- The straight part of a drone's folding arm, between hinge and motor pod. Datum: its inner end.
- Hinge half: aluminium spigot 37.6 mm, 35 long, with a 40 mm collar at 0.
- Motor pod: nylon spigot 37.6 mm, 25 long, with a 40 mm neck at 175.
- A 3 mm blind rivet from below goes through each spigot, 18 mm from its end of the tube.
- Rotor: lifts 29.5 N, 64 mm beyond the outer end.
- Folded, the arm rests from 2 to 8 mm on a cradle of 20 mm radius, with up to 1.1 kN.
- Five motor and lamp wires run inside. Rain, 45 °C.
- 400 a year.

Roll-wrapped phenolic laminate suits this: light, stiff enough, and unlike carbon it doesn't corrode the aluminium bonded into it. It comes as tube, so the work is sawing to 175 mm, drilling and painting.

Outside it is 40 mm, flush with its neighbours and matching the cradle. The bore of 38 leaves 0.2 mm all round for glue. The 1 mm wall has a section modulus of 1,165 mm³. At the inner end, 29.5 N at 239 mm is 7.05 N m, or 6 MPa. The rivet hole lies on the stretched underside and may treble that locally, which the laminate still carries easily.

Both 3.1 mm holes go through the lower wall only. They are drilled in line in one jig, because they set the motor upright to the hinge. The folded arm's load falls where the aluminium spigot backs the wall.

CAD program (CadQuery, mm):

```python
"""Arm tube, drawn standing on its inner end: z runs outward along the arm, and +X is the underside."""

import cadquery as cq

ROTOR_X = 515
FOLD_X = 270
RIVET_HOLE = 3.1
RIVET_AT = 18
ARM_D, ARM_BORE = 40, 38
COLLAR = 6
POD_NECK = 64

TUBE_LENGTH = ROTOR_X - POD_NECK - FOLD_X - COLLAR
TUBE_RIVETS = (RIVET_AT, TUBE_LENGTH - RIVET_AT)

tube = cq.Workplane("XY").circle(ARM_D / 2).circle(ARM_BORE / 2).extrude(TUBE_LENGTH)
rivets = (
    cq.Workplane("YZ")
    .pushPoints([(0, z) for z in TUBE_RIVETS])
    .circle(RIVET_HOLE / 2)
    .extrude(ARM_D)
)

result = tube.cut(rivets)
```
